When a robot's upper arm overruns its rear limit of −110°, something must cushion it before its back lands on a metal ridge at −112.2°. The seat is a flat step 10 mm below the ridge, 29 mm wide in the middle and about 19 mm wide 40 mm to either side; at −110° the arm's back is still 17 mm above the seat, and it comes down nearly parallel to it, with a lever of 197 mm about the pivot, pushed by up to 459 N m. About 30 J should be absorbed on the way, in a bakery with flour dust and splashes, and 400 robots are built a year.

The gap settles the height. At 16 mm the pad stays about 1 mm clear of the arm in normal work, and stands 6 mm above the ridge. The ridge then ends the squeeze at 6 mm, 37 per cent of the height, so the rubber can't be crushed flat.

Taking 30 J in 6 mm means 5 kN on average, about 3 MPa over 80 by 20 mm. That calls for a hard rubber, so I choose NBR of 90 Shore A. The energy is an estimate and wants a test. The drive alone presses with 459 / 0.197 = 2.3 kN.

A plain bar does the job: extruded, 20 mm wide with 3 mm rounded edges, cut to 80 mm and glued to the seat. At that length only the corners overhang the seat, by some 3 mm. A longer pad would overhang further.

CAD program (CadQuery, mm):

```python
"""Stop pad."""

import cadquery as cq

BUMPER = dict(long=100, wide=20, thick=16, edge=3, down=13)
PAD = dict(long=80, down=20, sunk=10, ridge=8)  # only long is used here: the section is BUMPER's, shared with a longer buffer, and the other sizes place the pad and its seat

long = PAD["long"]

bar = (
    cq.Workplane("XY")
    .box(long, BUMPER["wide"], BUMPER["thick"], centered=(True, True, False))
    .edges("|X")
    .fillet(BUMPER["edge"])
)

result = bar
```
